This part is the pressure wall of a laboratory gas purifier, and the user must see the colour of the fill through it from any side. A plug closes each end. Taking one end face as datum, the plugs' flanges bear at 0 and 189 mm. Each flange is flat out to 50.8 mm diameter and carries a concentric spigot, 39.9 mm across and 2.5 mm long, that reaches into the part. The cement needs 0.05 mm all round the spigot and at its tip.

Between the spigots there must be room for at least 180 cc of granules and a soft ring, which is cut to suit the bore. Gas pressure is 6.9 bar, with a 10.3 bar test. It pulls each plug outward with about 870 N in service. Keep long-term hoop stress under 5 MPa. The room is at 5 to 50 °C, and wall clips take up to 60 mm. We need 2,000 a year and have no money for tooling here.

A see-through pressure wall with no tooling points to stock cast acrylic tube, sawn, faced and counterbored on a lathe, then polished, and annealed last so that no stress is left to craze the ends under the cement.

The 50.8 mm outside lies flush with the flanges. The 38.1 mm bore gives 1,140 mm² × 184 mm = 210 cc between the spigots. Hoop stress in the 6.35 mm wall is 2.5 MPa at 6.9 bar.

The bore of cast tube wanders, so each end gets a machined seat, 40 mm across and 2.55 mm deep. That leaves the cement its 0.05 mm round the spigot and at its tip. The wall there is still 5.4 mm, with 2.9 MPa in service and 4.4 MPa at test.

A 0.3 mm chamfer on each seat's mouth leads the spigot in. The flat end ring that remains is 732 mm², so the 870 N pull puts 1.2 MPa on its cement.

The model, in build123d:

```python
"""Body tube."""

from build123d import *

BODY_D, BORE_D, TUBE_L = 50.8, 38.1, 189
SEAT_D, SPIGOT_L = 40, 2.5
CEMENT_GAP = 0.05
EDGE_BREAK = 0.3
SEAT_L = SPIGOT_L + CEMENT_GAP
ON_BASE = (Align.CENTER, Align.CENTER, Align.MIN)

with BuildPart() as tube:
    with BuildSketch():
        Circle(BODY_D / 2)
        Circle(BORE_D / 2, mode=Mode.SUBTRACT)
    extrude(amount=TUBE_L)
    with Locations((0, 0, 0), (0, 0, TUBE_L - SEAT_L)):
        Cylinder(SEAT_D / 2, SEAT_L, align=ON_BASE, mode=Mode.SUBTRACT)
    faces = tube.faces().sort_by(Axis.Z)
    chamfer([end.inner_wires()[0].edge() for end in (faces[0], faces[-1])], EDGE_BREAK)

result = tube.part
```
